A short belt conveyor stands on four legs that come off for transport. Each leg links a foot to a socket under the conveyor. Heights count from the floor.

- Foot: a square sleeve, 38.85 mm inside, from 5 to 195 mm, with M8 cross bolts at 55 and 165 mm.
- Socket: the same inner size, from 436.7 to 536.7 mm, closed above by a plate; M8 cross bolts at 457 and 505 mm.
- All bolts run across the conveyor, through the middle of the leg.
- The conveyor with three cartons weighs 100 kg, shared by four legs.
- A person may push it sideways at the belt, 610 mm up, with 400 N. Two legs take this.
- Legs are coated before they are fitted, and must still slide in.
- 600 a year.

The sockets ask for a 38.1 mm square tube, a stock size. I saw it from S235 with a 3.175 mm wall, drill it and powder coat it by itself. In the 38.85 mm sleeves it has 0.37 mm of room on each side for the coating.

The leg is 506.7 mm long. Its top meets the plate that closes the socket, so the weight goes straight into it. Its lower end stops 30 mm above the floor, clear of the foot's base, and the two lower bolts carry the load down: 245 N is little for two M8.

Four 9 mm holes pass both walls, at 25, 135, 427 and 475 mm from the lower end.

The sideways push governs. 200 N on one leg, 445 mm above the sleeve's upper bolt, makes 89 N·m. With the bolt holes taken off both walls, the stress is about 25 MPa.

CAD program (CadQuery, mm):

```python
"""Conveyor leg. z runs up from its lower end, which stands 30 mm above the floor; x runs across the conveyor."""

import cadquery as cq

TIE_T = 6.35
TUBE = 38.1
TUBE_WALL = 3.175
TUBE_R = 5
CLEAR = {2: 2.4, 3: 3.4, 4: 4.5, 5: 5.5, 6: 6.6, 8: 9, 12: 13.5}
RAIL_LOW = 543
LEG_BOLT_ZS = (55, 165)
LEG_LOW = 30
SOCKET_BOLT_ZS = (457, 505)


def square_tube(side, wall, radius, length):
    bore = side - 2 * wall
    inside = cq.Workplane("XY").rect(bore, bore).extrude(length).edges("|Z").fillet(radius - wall)
    return cq.Workplane("XY").rect(side, side).extrude(length).edges("|Z").fillet(radius).cut(inside)


def side_holes(side, heights, d, depth):
    """Holes drilled into an upright tube from its +x side; a depth of the tube's full width passes both walls."""
    return (
        cq.Workplane("YZ", origin=(side / 2, 0, 0))
        .pushPoints([(0, z) for z in heights])
        .circle(d / 2)
        .extrude(-depth)
    )


LEG_L = RAIL_LOW - TIE_T - LEG_LOW
LEG_HOLES = side_holes(TUBE, [z - LEG_LOW for z in LEG_BOLT_ZS + SOCKET_BOLT_ZS], CLEAR[8], TUBE)

result = square_tube(TUBE, TUBE_WALL, TUBE_R, LEG_L).cut(LEG_HOLES)
```
